The load backrest of a fork truck needs two level members, an upper and a lower one, so 400 a year. Each is welded between side plates whose inner faces are 858 mm apart, and holds the ends of six upright slats, 6.35 mm thick and 50.8 mm deep, at 61, 183 and 305 mm to each side of the middle; its front mustn't stand ahead of the forks' faces, 67 mm ahead of the side plates' rear line. When a tilted load of 2,000 kg leans back under braking, each member takes about 1.7 kN, spread along its length.

The load pushes level and backward, so a flat bar laid on its side puts its depth where it counts. Over 858 mm the moment is 1.7 kN × 858 / 8 = 182 N m. A bar 63.5 mm deep and 9.53 mm thick sees 28 MPa. Stood on edge, the same bar would see about 190 MPa and leave little in hand for knocks.

S235 flat bar is sawn to 858 mm and needs nothing more, as every joint is a weld. Set 3 mm in from the side plates' rear edges, the rail has its front level with the forks' faces.

The slats are 50.8 mm deep and stand on the rail's flat face with 6.35 mm to spare at front and back. That gives room for a fillet weld on all sides, and keeps the weld behind the rail's front, where the load doesn't rub it.

The model, in OpenSCAD:

```openscad
// Backrest rail.

$fn = 96;

T10 = 9.53;
T19 = 19.05;
FRAME_Y = 410;

module block(x0, x1, y0, y1, z0, z1) {
    translate([x0, y0, z0])
        cube([x1 - x0, y1 - y0, z1 - z0]);
}

block(0, 63.5, -FRAME_Y - T19, FRAME_Y + T19, 0, T10);
```
